- Left side of the dark, warm chamber in a benchtop microplate reader. It also holds up the optics deck and lines it up with the base plate.
- Datum: base plate's top, the wall's inner face, and the middle of the chamber's length. Sizes in mm.
- Base plate below, deck 100 above. Both have M4 clearance holes 4 outside the inner face, at 0 and ±206, and a reamed hole for a 4 mm dowel 150 forward.
- Front and rear walls, 8 thick, stop 2 short of the inner face, with foam between. Their inner faces are at ±214.
- On the inner face: a home sensor centred 139 back and 47 up, and a cable clamp 19 forward and 71 up. Each has two M3 screws, one above the other, 24 and 19 apart.
- Load: at most the whole instrument, 23 kg × 9.81 = 226 N.
- Up to 60 °C; 800 a year.

The wall has to set the deck's height and position and shut out light; strength hardly matters. Even the full 226 N over 444 × 8 mm is under 0.1 MPa.

So the edge threads set the thickness. In 8 mm bar an M4 thread keeps 2 mm of metal on each side. The bar is 6061-T6, sawn, then milled to 100 mm high, because that height sets the deck's. Black anodising keeps stray light down.

At 444 mm long it covers the ends of the front and rear walls, so each corner is a plain butt joint against a flat face.

Three M4 threads, 9 mm deep, enter the top edge and three the bottom. Beside them, a 3.97 mm hole in each edge grips a dowel. Both are reamed 150 mm forward of the middle, so deck and base plate take their position from the same line.

The sensor's and clamp's M3 threads go right through, which lets the tap run out.

The model, in CadQuery:

```python
"""Left wall. x runs back from the middle of its length, and z up from the base plate's top.

y = 0 is the middle of its thickness, so the inner face lies at y = -4.
BASE, FORE, AFT and the sensor's and clamp's places count from the instrument's own origin.
"""

import cadquery as cq

PLATE_T = 6
BAR_T = 8
BAR_H = 100
BASE = 107  # top of the base plate; the chamber lies between it and the deck
FORE = -230
AFT = 198
MID_Y = (FORE + AFT) / 2
SIDE_HOLES = (-206, 0, 206)
DOWEL = 4
DOWEL_ALONG = 150
FILTER_Y = -105
MONO_Y = -55
PARK_Y = (FILTER_Y + MONO_Y) / 2  # middle of the nest as drawn
Y_IN = 80
RAIL_H = 13
CARRIER_Z = 131
CARRIER_T = 7
TAIL = 137
BEAM_Y, BEAM_Z = PARK_Y + TAIL, CARRIER_Z + CARRIER_T + RAIL_H
SENSOR_PITCH = 24
Y_SENSOR_Y = BEAM_Y + Y_IN - 14
RIBBON_Y = -35
RIBBON_Z = 178
RIBBON_PITCH = 19
PITCH = {2: 0.4, 2.5: 0.45, 3: 0.5, 4: 0.7, 5: 0.8}
PRESS = 0.03
TOP = cq.Workplane("XY", origin=(0, 0, BAR_H))
BOTTOM = cq.Workplane(cq.Plane(origin=(0, 0, 0), xDir=(1, 0, 0), normal=(0, 0, -1)))
SIDE = cq.Workplane("XZ", origin=(0, -BAR_T / 2, 0))


def holes(body, face, points, d, depth):
    return body.copyWorkplane(face).pushPoints(points).hole(d, depth)


def tapped(body, face, points, d, depth):
    """Blind thread, with the tap drill running on beyond it."""
    body = holes(body, face, points, d, depth)
    return holes(body, face, points, d - PITCH[d], depth + 2 * PITCH[d])


def side_wall(dowel):
    wall = cq.Workplane("XY").box(AFT - FORE + 2 * BAR_T, BAR_T, BAR_H, centered=(True, True, False))
    for face in (TOP, BOTTOM):
        wall = tapped(wall, face, [(s, 0) for s in SIDE_HOLES], 4, 9)
        wall = holes(wall, face, [(dowel, 0)], DOWEL - PRESS, 8)
    return wall


wall = side_wall(-DOWEL_ALONG)
for y, z, pitch in ((Y_SENSOR_Y, BEAM_Z + PLATE_T / 2, SENSOR_PITCH), (RIBBON_Y, RIBBON_Z, RIBBON_PITCH)):
    wall = holes(wall, SIDE, [(y - MID_Y, z - BASE + s * pitch / 2) for s in (-1, 1)], 3, BAR_T)

result = wall
```
